- Carries two folding blades on a drone motor that turns at up to 6,000 rpm.
- Datum: the motor's top face and axis. A 9.98 mm spigot stands 3 mm above the face; two M3 threads lie 9 mm either side of the axis.
- Blade eyes are 8.2 mm, 25 mm either side of the axis, square to the M3 threads. Roots are 6.5 mm thick and 11 mm in radius round the eye.
- Each root sits between two 0.5 mm shims, with a wave spring 1 mm high on top.
- A flat plate covers both stacks. M4 screws hold it on the eye axes, and the two long M3 screws pass through it.
- Each blade pulls outward with 1.6 kN and folds about 100° either way by hand.
- Wet, outdoors. 1,800 a year.

The blade's pull bends whatever stands in its eye. An 8 mm post with an M4 thread through it has a modulus of 47 mm³. With 1.6 kN acting 3.75 mm above its base, that is 127 MPa even if the cover plate helps not at all. 7075-T6 takes this with a good margin, and milling the posts in one piece with the 4 mm base avoids a joint.

Posts and central boss are all 12.5 mm high: base, two shims, root and spring. The plate therefore clamps on metal, and only the spring presses on the blades. The boss is 27 mm across, which leaves the swinging roots 0.5 mm.

Posts, 10 mm H7 bore and outline are cut in one set-up, so the blades stay centred. The back is then faced to thickness.

The part in CadQuery (millimetres):

```python
"""Propeller hub."""

from math import asin, cos, degrees, radians, sin
import cadquery as cq

CLEAR = {3: 3.4, 4: 4.5}
SHAFT_HEAD = (10, 3)
POST_X = 25
POST_D = 8
HUB_BASE = 4
HUB_R = 14
HUB_BOSS_R = 13.5
HUB_SCREW_Y = 9
ROOT_R = 11
ROOT_T = 6.5
BLADE_SHIM, WAVE_SPRING = (8.2, 18, 0.5), (8.4, 16, 1)  # the spring as fitted
HUB_H = HUB_BASE + 2 * BLADE_SHIM[2] + ROOT_T + WAVE_SPRING[2]


def polar(r, angle):
    return r * cos(radians(angle)), r * sin(radians(angle))


def hub_plan():
    """A middle circle, a smaller one at each end, and the tangents round them."""
    angle = 90 - degrees(asin((HUB_R - ROOT_R) / POST_X))
    (ax, ay), (bx, by) = polar(HUB_R, angle), polar(ROOT_R, angle)
    end_x, tip_x = POST_X + bx, POST_X + ROOT_R
    return (
        cq.Workplane("XY")
        .moveTo(ax, ay)
        .lineTo(end_x, by)
        .threePointArc((tip_x, 0), (end_x, -by))
        .lineTo(ax, -ay)
        .threePointArc((0, -HUB_R), (-ax, -ay))
        .lineTo(-end_x, -by)
        .threePointArc((-tip_x, 0), (-end_x, by))
        .lineTo(-ax, ay)
        .threePointArc((0, HUB_R), (ax, ay))
        .close()
    )


posts = [(-POST_X, 0), (POST_X, 0)]

result = (
    hub_plan()
    .extrude(HUB_BASE)
    .union(cq.Workplane("XY").circle(HUB_BOSS_R).extrude(HUB_H))
    .union(cq.Workplane("XY").pushPoints(posts).circle(POST_D / 2).extrude(HUB_H))
    .faces(">Z")
    .workplane(origin=(0, 0, HUB_H))
    .pushPoints(posts)
    .hole(4)
    .pushPoints([(0, 0)])
    .hole(SHAFT_HEAD[0])
    .pushPoints([(0, -HUB_SCREW_Y), (0, HUB_SCREW_Y)])
    .hole(CLEAR[3])
)
```
